Lower half of the gearbox that turns a robot vacuum's side brush. Datum: the brush's axis, z from the floor; millimetres.
- Upper half: joint z 23.5, with a 7.2 bearing for the gear's shaft from z 28.4 to 31.4, and two 1.9 holes at (14, −8) and (−15.5, 2).
- Gear: 25.2 across, 4 wide, centred on the joint, with a 9 hub to z 18.75. Its 7 shaft runs up to z 31.1 and leaves downward, and tapers by 0.6° a side each way. A felt washer on it, 13.2 across, lies from z 12.2 to 13.2.
- Worm: 8.2 across, axis along x at y 15.5, z 23.5. Its 2 mm shaft ends at x 8.3.
- Motor: 20.4 wide, 15.4 high between two flats, with a 6 boss 1.6 long in front and a 10 boss 2 long behind; its can lies from x −13.7 to −38.7.
- Base: three screw posts for 2.6 screws, tops at z 21.5, at (15.5, 9.5), (2, −18) and (−24, 0.5). An 11.2 hole for the shaft's bearing, its lower edge at z 13.4.
- Torque on the brush: 0.06 N m at most.
- Hair and dust below; greased inside. 50,000 a year.

With the joint in the plane of the worm's axis, gear, worm and motor all drop in from above, and the case draws straight from its mould. I choose PA6, which is tough and runs well against a greased shaft.

The walls are 1.6 mm. The gear's room leaves 0.8 mm round the teeth. The motor's trough follows the can and is flat below, so the can's own flat stops it turning. A half-round seat holds the free end of the 2 mm shaft, so the worm is supported on both sides and can't climb out of mesh.

The brush shaft runs in a plain bearing 5.2 mm long, which tapers like the shaft and so keeps about 0.17 mm of play throughout. At 0.06 N m the gear pushes sideways with 0.06 / 0.012 = 5 N. The upper half's bearing shares this and keeps the shaft upright; even all of it would be only 0.14 MPa on the lower one. Its boss reaches down to z 13.4 through the base's hole and ends 0.2 mm above the felt, which covers the bearing's mouth against hair and dust without rubbing. Three 2 mm ears rest on the posts, and two 1.8 mm pegs line up the upper half.

CAD program (FreeCAD, mm):

```python
"""Right brush case."""

import math

import FreeCAD as App
import Part
from FreeCAD import Vector

THIN = 1.6
DRAFT = 1.0
RIB_DRAFT = 0.6
CLEAR = 2.9
BOSS = 5.5
PEG = 1.8
PEG_LUG = 4.8
WORM_M = 0.6
WORM_PITCH_D = 7
SHAFT_D = 2
MOTOR_GAP, SHAFT_L = 13.7, 22  # motor face to the mesh, and to the shaft's tip, which runs in a seat of the case
BRUSH_TEETH = 40
DRIVE_Z = 23.5
BRUSH_SHAFT = 7
BRUSH_WORM_Y = (WORM_M * BRUSH_TEETH + WORM_PITCH_D) / 2
BRUSH_MOTOR, DRIVE_DEPTH, DRIVE_EAR_T = (20.4, 15.4, 25), 4.9, 2
DRIVE_EARS, DRIVE_PEGS = [(-15.5, 9.5), (-2, -18), (24, 0.5)], [(-14, -8), (15.5, 2)]
HUB_TOP = 12.2
FELT_T = 1
HUB_DISH_Z = HUB_TOP + FELT_T + 0.2


def lean(height, draft):
    return abs(height) * math.tan(math.radians(draft))


def rectangle(length, width, corner, z):
    """A centred rectangle, with round corners if a radius is given."""
    x, y = length / 2, width / 2
    if not corner:
        return Part.makePolygon([Vector(-x, -y, z), Vector(x, -y, z), Vector(x, y, z), Vector(-x, y, z), Vector(-x, -y, z)])
    a, b = x - corner, y - corner
    k = corner * math.sqrt(0.5)
    curves = [
        Part.LineSegment(Vector(-a, -y, z), Vector(a, -y, z)),
        Part.Arc(Vector(a, -y, z), Vector(a + k, -b - k, z), Vector(x, -b, z)),
        Part.LineSegment(Vector(x, -b, z), Vector(x, b, z)),
        Part.Arc(Vector(x, b, z), Vector(a + k, b + k, z), Vector(a, y, z)),
        Part.LineSegment(Vector(a, y, z), Vector(-a, y, z)),
        Part.Arc(Vector(-a, y, z), Vector(-a - k, b + k, z), Vector(-x, b, z)),
        Part.LineSegment(Vector(-x, b, z), Vector(-x, -b, z)),
        Part.Arc(Vector(-x, -b, z), Vector(-a - k, -b - k, z), Vector(-a, -y, z)),
    ]
    return Part.Wire([c.toShape() for c in curves])


def slot(length, r, z):
    """A slot along x whose first centre is at the origin."""
    curves = [
        Part.LineSegment(Vector(0, -r, z), Vector(length, -r, z)),
        Part.Arc(Vector(length, -r, z), Vector(length + r, 0, z), Vector(length, r, z)),
        Part.LineSegment(Vector(length, r, z), Vector(0, r, z)),
        Part.Arc(Vector(0, r, z), Vector(-r, 0, z), Vector(0, -r, z)),
    ]
    return Part.Wire([c.toShape() for c in curves])


def block(size, at, start, end, corner=0, draft=DRAFT):
    """A drafted rectangle whose sizes hold at the start."""
    inset = lean(end - start, draft)
    outline = rectangle(size[0], size[1], corner, start)
    tip = rectangle(size[0] - 2 * inset, size[1] - 2 * inset, corner - inset if corner else 0, end)
    return Part.makeLoft([outline, tip], True, True).translated(Vector(at[0], at[1], 0))


def cone(d_start, d_end, start, end, at=(0, 0)):
    base = Vector(at[0], at[1], start)
    direction = Vector(0, 0, 1 if end > start else -1)
    if d_start == d_end:
        return Part.makeCylinder(d_start / 2, abs(end - start), base, direction)
    return Part.makeCone(d_start / 2, d_end / 2, abs(end - start), base, direction)


def boss(d, root, tip, at=(0, 0), draft=RIB_DRAFT):
    """A drafted round whose diameter holds at its tip."""
    return cone(d + 2 * lean(tip - root, draft), d, root, tip, at)


def rod(d, start, end, at=(0, 0)):
    return cone(d, d, start, end, at)


def trough(r, x0, x1, y, parting, depth):
    """Half a cylinder along x with drafted ends, flat where it reaches the depth."""
    cylinder = Part.makeCylinder(r, x1 - x0 + 2, Vector(x0 - 1, y, parting), Vector(1, 0, 0))
    return cylinder.common(block((x1 - x0, 2 * r + 4), ((x0 + x1) / 2, y), parting, parting + depth))


def ear(at, toward, d, start, end):
    """A round lug whose web runs into the wall."""
    lug = Part.makeLoft([slot(4, d / 2, start), slot(4, d / 2 - lean(end - start, DRAFT), end)], True, True)
    angle = math.degrees(math.atan2(toward[1] - at[1], toward[0] - at[0]))
    place = App.Placement(Vector(at[0], at[1], 0), App.Rotation(Vector(0, 0, 1), angle))
    return lug.transformed(place.toMatrix())


def drive_chambers(grow):
    """The rooms of gear, worm and motor in the case, grown by a wall."""
    depth, r = -(DRIVE_DEPTH + grow), WORM_M * BRUSH_TEETH / 2 + 1.4 + grow
    end = MOTOR_GAP + BRUSH_MOTOR[2]
    rooms = [
        cone(2 * r, 2 * (r - lean(depth, DRAFT)), DRIVE_Z, DRIVE_Z + depth),
        block((18.4 + 2 * grow, 13.8 + 2 * grow), (2.8, BRUSH_WORM_Y - 2), DRIVE_Z, DRIVE_Z + depth, 1.5 + grow),
        trough(BRUSH_MOTOR[0] / 2 + 0.1 + grow, MOTOR_GAP - 0.15 - grow, end + 0.15 + grow, BRUSH_WORM_Y, DRIVE_Z, -(BRUSH_MOTOR[1] / 2 + 0.1 + grow)),
        trough(SHAFT_D / 2 + 0.06 + grow, MOTOR_GAP - SHAFT_L - 0.15 - grow, 0, BRUSH_WORM_Y, DRIVE_Z, -4),  # seat of the shaft's tip
    ]
    if not grow:
        rooms.append(trough(3.1, MOTOR_GAP - 3, MOTOR_GAP + 1, BRUSH_WORM_Y, DRIVE_Z, -4))
        rooms.append(trough(5.2, end - 1, end + 3, BRUSH_WORM_Y, DRIVE_Z, -6))
    return rooms


def drive_half():
    """The case of the left brush drive."""
    floor = DRIVE_Z - DRIVE_DEPTH
    solids = drive_chambers(THIN)
    for at, toward in zip(DRIVE_EARS, [(0, 0), (0, 0), (DRIVE_EARS[2][0], BRUSH_WORM_Y)]):
        solids.append(ear(at, toward, BOSS + 0.7, DRIVE_Z, DRIVE_Z - DRIVE_EAR_T))
    for at in DRIVE_PEGS:
        solids.append(boss(PEG_LUG, DRIVE_Z, DRIVE_Z - DRIVE_EAR_T, at))
    solids.append(boss(BRUSH_SHAFT + 3.6, floor, HUB_DISH_Z))
    half = solids[0].multiFuse(solids[1:]).removeSplitter()

    for room in drive_chambers(0):
        half = half.cut(room)
    half = half.cut(boss(BRUSH_SHAFT + 0.2, floor, HUB_DISH_Z))
    for at in DRIVE_EARS:
        half = half.cut(rod(CLEAR, DRIVE_Z, DRIVE_Z - DRIVE_EAR_T, at))

    pegs = [rod(PEG, DRIVE_Z, DRIVE_Z + 1.8, at) for at in DRIVE_PEGS]
    return half.multiFuse(pegs).removeSplitter()


part = drive_half()

result = part.mirror(Vector(0, 0, 0), Vector(1, 0, 0))
Part.show(result)
```
